- A servo arm sticks out under a drone's wing or tail. This part shields it from the oncoming air and from stalks.
- Datum: the servo's output axis, at the arm's mid-plane.
- Seat: a flat cover, 7 mm below the axis.
- Moving parts: the arm swings 30° to either side of straight down. With the pushrod's end on it, it sweeps a radius of 22 mm. Screw and nut reach 9.3 mm from the mid-plane on the rod's side and 4.8 on the other.
- The pushrod leaves aft, and the screw that holds it to the arm must stay within reach.
- Air at up to 30 m/s; 160 a year.

The arm's sweep gives the form: a drum turned about the output axis, cut off flat where it meets the cover and open behind. Its outer radius is 24 mm and its wall 1.2, so 0.8 mm stays free outside the 22 mm sweep. It is 18 mm wide; set 2.25 mm toward the rod, it clears screw and nut by about 0.7 mm or more.

It ends 4.5 mm ahead of the axis, which leaves the rod and its screw free when the arm points straight down. Outer edges are rounded to 5 mm for the air. At 30 m/s the pressure on its front is only about 0.2 N, so the wall is there for handling, not flight.

PA12, sintered: small, thin and curved, and many fit in one build.

The part in CadQuery (millimetres):

```python
"""Servo blister. Shields the arm from ahead, and leaves its screw free; the servo's output lies on the x axis. x = 0 is the blister's middle, 2.25 mm from the arm's mid-plane toward the rod."""

import cadquery as cq

SERVO_Z = 5
COVER_THICK = 2
BLISTER_R = 24
BLISTER_WIDE = 18
BLISTER_EDGE = 5
BLISTER_WALL = 1.2
BLISTER_AHEAD = 4.5


def span(x, y, z):
    """A block between two values on each axis."""
    size = (abs(b - a) for a, b in (x, y, z))
    return cq.Workplane("XY").box(*size, centered=False).translate((min(x), min(y), min(z)))


def drum(inset):
    """A round-edged drum about the x axis, inset from the blister's outside."""
    half = BLISTER_WIDE / 2 - inset
    radius = BLISTER_R - inset
    edge = BLISTER_EDGE - inset
    return (
        cq.Workplane("XY")
        .moveTo(-half, 0)
        .lineTo(-half, radius - edge)
        .tangentArcPoint((edge, edge))
        .lineTo(half - edge, radius)
        .tangentArcPoint((edge, -edge))
        .lineTo(half, 0)
        .close()
        .revolve(360, (0, 0, 0), (1, 0, 0))
    )


blister = (
    drum(0)
    .cut(drum(BLISTER_WALL))
    .intersect(span((-BLISTER_WIDE, BLISTER_WIDE), (-BLISTER_R, -BLISTER_AHEAD), (-BLISTER_R, -SERVO_Z - COVER_THICK)))
)

result = blister
```
